- Connects a robot's last joint to its tool flange. Datum: the joint's axis and output face, z = 0, with the ring below it.
- Joint side: a pilot 54.96 mm across and 6 mm long. Eight M3 screws on a 63 mm circle, at 36° steps except 0° and 180°, reach 7 mm below the face. A 3 mm guide pin belongs at 180°, 4 mm deep. At 0° an M3 screw enters the pilot from the side, at z = -3.5 mm.
- Tool side: a flange 75 mm across with a 52 mm bore, its face at z = -9 mm. It has four M3 threads, 8 mm deep, on a 64 mm circle at 54°, 126°, 234° and 306°.
- Wires pass through the middle.
- The arm's earth has no wire here: it passes from the joint to the tool flange through the ring's metal.
- Torque about the axis: 28 Nm at the drive's peak, 48 Nm if the joint's brake slips.
- Splashed coolant outside.
- 1,500 a year.

Both neighbours are round and centred, so the ring is turned from 6061-T6, then drilled, tapped and anodised. Both connecting faces and the screw seats are masked from the anodising, which would insulate them, so bare metal carries the earth. It is 75 mm across, flush with both sides.

The 9 mm between the faces has to hold a 55 mm pilot bore 6.5 mm deep. Below it a spigot 51.96 mm across and 1.5 mm long centres the tool flange. The way through is 48 mm, ample for wires.

The eight joint threads run right through, so each screw gets its full 7 mm, over twice its diameter. The four tool screws sit midway between them in counterbores 3.5 mm deep, so no head touches the joint. Those four carry the drive's peak by friction: 28 / (0.032 × 4 × 0.15) = 1.5 kN each. At 48 Nm they may slip by the play in their holes.

The guide pin's hole is reamed to 2.98 mm for a press fit. The side screw gets a 3.2 mm hole with a flat seat for its head.

CAD program (build123d, mm):

```python
"""Tool ring."""

import math
from types import SimpleNamespace
from build123d import *

WRIST_STEP = 94.65  # from one wrist joint's centre to the next
LEAD_IN = 0.5
SLIP = 0.02  # off the radius of a spigot or a running pin
DOWEL_FIT = 0.02  # off the diameter of a reamed dowel hole
DRILL_POINT = 140
PITCH = {2: 0.4, 3: 0.5, 4: 0.7, 5: 0.8, 6: 1, 8: 1.25}
CLEAR = {2: 2.4, 3: 3.4, 4: 4.5, 5: 5.5, 6: 6.6, 8: 8.5}
SINK = {3: 6, 4: 8, 5: 10, 6: 11, 8: 15}
SUNK = {3: 3.5, 4: 5, 5: 5.2, 8: 9}
POST_LOW = 12
POST_HIGH = 18
POST_TOP = 6
POST_SENSOR = 20
BOARD = 1.6
REAR_PLATE = 1.5
PORT_SCREW_BACK = 3.5
PORT_SCREW_SUNK = 0.4
PORT_SEAT = 6
PORT_HOLE = 3.2
PILOT_HIGH = 6
NOSE_GAP = 0.4
GUIDE_PIN = 3
GUIDE_PIN_IN = 4
PIN_FLOOR = 1.2
STAR_ABOVE = 5.7
FRICTION_WASHER = 0.5
LINING = 0.5
CLUTCH_SPRING = 2.2
CLUTCH_SHIM = 1
SENSOR_HIGH = 10
CUP_RELIEF = 1.1
CUP_LID = 0.8
GROMMET_RIM = 0.7
WIRE_TIE_HEAD = (2.4, 3.2, 3)


def joint_sizes(**given):
    """A joint's own sizes, and the heights along its axis that follow from them."""
    s = SimpleNamespace(**given)
    s.end = s.seam - s.out  # the housing's mouth
    s.gear_front = s.flange - s.out
    s.cam_front = s.gear_front + NOSE_GAP + s.clip_land
    s.gear_back = s.gear_front + s.gear_long
    s.shoulder = s.gear_back + s.adapter
    s.adapter_top = s.shoulder + 1.2
    s.stack_from = s.adapter_top + 1 + s.winding
    s.stack_to = s.stack_from + s.stack
    s.ceiling = s.stack_to + s.winding + 3
    s.deck = s.ceiling + s.deck_thick
    s.star = s.deck + STAR_ABOVE
    s.brake = s.star - LINING - FRICTION_WASHER
    s.shim = s.brake - CLUTCH_SPRING - CLUTCH_SHIM
    s.clip = s.star + s.star_thick + LINING + 2 * FRICTION_WASHER
    s.board = s.deck + POST_LOW
    s.board_top = s.board + BOARD
    s.disc = s.deck + POST_SENSOR + SENSOR_HIGH / 2
    s.plate = s.board_top + POST_HIGH
    s.cap_seat = s.plate + REAR_PLATE + POST_TOP
    s.pin_r = s.star_r + 2
    s.pin_floor = s.ceiling + PIN_FLOOR
    s.well = s.gear_front - s.seal[2]
    s.tube_from = -s.out - PILOT_HIGH + 1
    s.tube_to = s.plate + s.tube_bearing[2]
    s.cup_top = s.tube_to + CUP_RELIEF + CUP_LID
    s.tie = s.cup_top + GROMMET_RIM - s.tie_sunk + WIRE_TIE_HEAD[2] / 2
    s.screws = [360 * k / s.bosses for k in range(s.bosses) if k % (s.bosses // 2)]  # port screw at 0, guide pin at 180
    s.gear_angles = [s.gear_start + 360 * k / s.gear_screws for k in range(s.gear_screws)]
    s.socket_thread = s.screw_long - 2
    s.gear_thread = (2 * s.m + 0.6, 1.6)  # depth, and pitches drilled beyond it
    s.tilt = math.tan(math.radians(s.slant))
    return s


SMALL = joint_sizes(
    name="Small", r=37.5, port=46, out=WRIST_STEP - 46, seam=7.5, top=56, rim=24.5, slant=20, crown=10, label=True,
    m=3, bosses=10, screw_r=31.5, screw_long=10, washer=6.4, washer_thick=0.5, hexagon=5.5, hexagon_high=2, twist=12,
    posts=(60, 180, 300), post_r=30.5, ear=8, flange_rim=2.5,
    wall=3, lip_wall=2.1, boss=2.9, pillar=4, ledge=3.5, window=(15, 9), deck_thick=6, web=4,  # casting
    flange=4, pilot_r=27.5, grease_r=14.5, adapter=3, tube_r=5, tube_wall=1, tube_step=0.5, tube_bearing=(5, 7.5, 4),
    gear_r=35, gear_long=23.5, spline_r=25, spline=6, pitch_r=17.9, hat_r=24, roller_r=26, roller=3.5, rollers=30,  # size 14
    gear_screws=8, gear_start=0, fixed_r=32, fixed_long=25, output_screws=8, output_r=22, output_long=16, cord=1, cam=8,
    stator_r=25, stack=8, winding=4, gap_r=17.5, rotor_r=13, stack_rim=1.6,
    bearing=(7.5, 12, 5), waves=4, wave_thick=0.3, collar_r=8.75, shaft_r=7, shaft_bore=5.9, flat=6.6,
    clip_groove=7.15, cam_groove=6.7, clip_size=(1, 3.5, 2.1), clip_land=1,  # DIN 471
    seal=(6.5, 9.5, 3), nose_bore=5.7, clutch_spring=(8, 0.25, 3.5), shim_r=10.5, tie_sunk=0, wire_grip=2.7, flat_tight=0.45,
    star_r=20, star_thick=1.5, star_arms=4, star_arm=(4, 2.5, 3), friction_r=10.5, disc_r=15, magnet_r=10,
    sensor_at=240, brake_at=120, head_at=172, head_plug=(27, 153), board_r=34, board_bore=9,
    plug_r=28, bus_at=-37, power_at=(5, 23), motor_at=41, notch_at=-14, notch=(9, 7), lead_slot=(11, 7), power_pitch=2.5, motor_pitch=2.5, wire=1.5,
)
TOOL_RING = 9
TOOL_ROOM_R = 26
TOOL_RING_SCREWS = (54, 126, 234, 306)


def polar(r, degrees, *z):
    return (r * math.cos(math.radians(degrees)), r * math.sin(math.radians(degrees)), *z)


def broken(points):
    """A profile's corners (r, z); a third number is a chamfer there."""
    out = []
    for before, here, after in zip(points[-1:] + points[:-1], points, points[1:] + points[:1]):
        if len(here) == 2:
            out.append(here)
            continue
        for other in (before, after):
            share = here[2] / math.dist(here[:2], other[:2])
            out.append((here[0] + (other[0] - here[0]) * share, here[1] + (other[1] - here[1]) * share))
    return out


def section(points):
    """Half a turned section, to be revolved about z."""
    with BuildSketch(Plane.XZ) as sketch:
        with BuildLine():
            Polyline(*broken(points), close=True)
        make_face()
    return sketch.sketch


def turned(points):
    with BuildPart() as body:
        revolve(section(points), Axis.Z)
    return body.part


def band(inner, outer, low, high):
    return [(inner, low), (outer, low), (outer, high), (inner, high)]


def drill_point(d, angle=DRILL_POINT):
    return d / 2 / math.tan(math.radians(angle / 2))


def drilled(d, depth, angle=DRILL_POINT):
    return turned([(0, 0), (d / 2, 0), (d / 2, -depth), (0, -depth - drill_point(d, angle))])


def reamed(d, depth, under=1, angle=DRILL_POINT):
    """A blind reamed hole, drilled so much deeper."""
    core, floor = round(d - 0.2, 1), depth + under
    return turned([(0, 0), (d / 2, 0), (d / 2, -depth), (core / 2, -depth), (core / 2, -floor), (0, -floor - drill_point(core, angle))])


def tapped(m, depth, under=3):
    """A blind thread, drilled so many pitches deeper."""
    core, floor = m - PITCH[m], depth + under * PITCH[m]
    return turned([(0, 0), (m / 2, 0), (m / 2, -depth), (core / 2, -depth), (core / 2, -floor), (0, -floor - drill_point(core))])


def radial(r, z):
    """A frame on a cylinder's side at +x, whose z points outward."""
    return Pos(r, 0, z) * Rot(0, 90, 0)


def port_seat(s):
    return radial(s.r - PORT_SCREW_SUNK, -PORT_SCREW_BACK)


def socket_holes(s):
    """The face that a flange is screwed to: threads, guide pin hole and the port screw's hole, below z = 0."""
    port = turned(band(0, PORT_SEAT / 2, 0, 6)) + drilled(PORT_HOLE, s.r - s.pilot_r)
    threads = [Pos(*polar(s.screw_r, a)) * tapped(s.m, s.socket_thread) for a in s.screws]
    return [*threads, Pos(-s.screw_r, 0) * reamed(GUIDE_PIN - DOWEL_FIT, GUIDE_PIN_IN + 0.5), port_seat(s) * port]


def tool_ring_profile():
    s = SMALL
    return [(s.pilot_r, 0, LEAD_IN), (s.pilot_r, -PILOT_HIGH - 0.5), (TOOL_ROOM_R - 2, -PILOT_HIGH - 0.5), (TOOL_ROOM_R - 2, -TOOL_RING - 1.5, 0.3), (TOOL_ROOM_R - SLIP, -TOOL_RING - 1.5, 0.4), (TOOL_ROOM_R - SLIP, -TOOL_RING),
            (s.r, -TOOL_RING, 0.2), (s.r, 0, 0.3)]


s = SMALL
with BuildPart() as ring:
    revolve(section(tool_ring_profile()), Axis.Z)
    add(socket_holes(s)[len(s.screws):], mode=Mode.SUBTRACT)
    with Locations(*[polar(s.screw_r, a) for a in s.screws]):
        Hole(s.m / 2)
    with Locations(*[polar(s.screw_r + 0.5, a) for a in TOOL_RING_SCREWS]):
        CounterBoreHole(CLEAR[3] / 2, SINK[3] / 2, SUNK[3])

result = ring.part
```
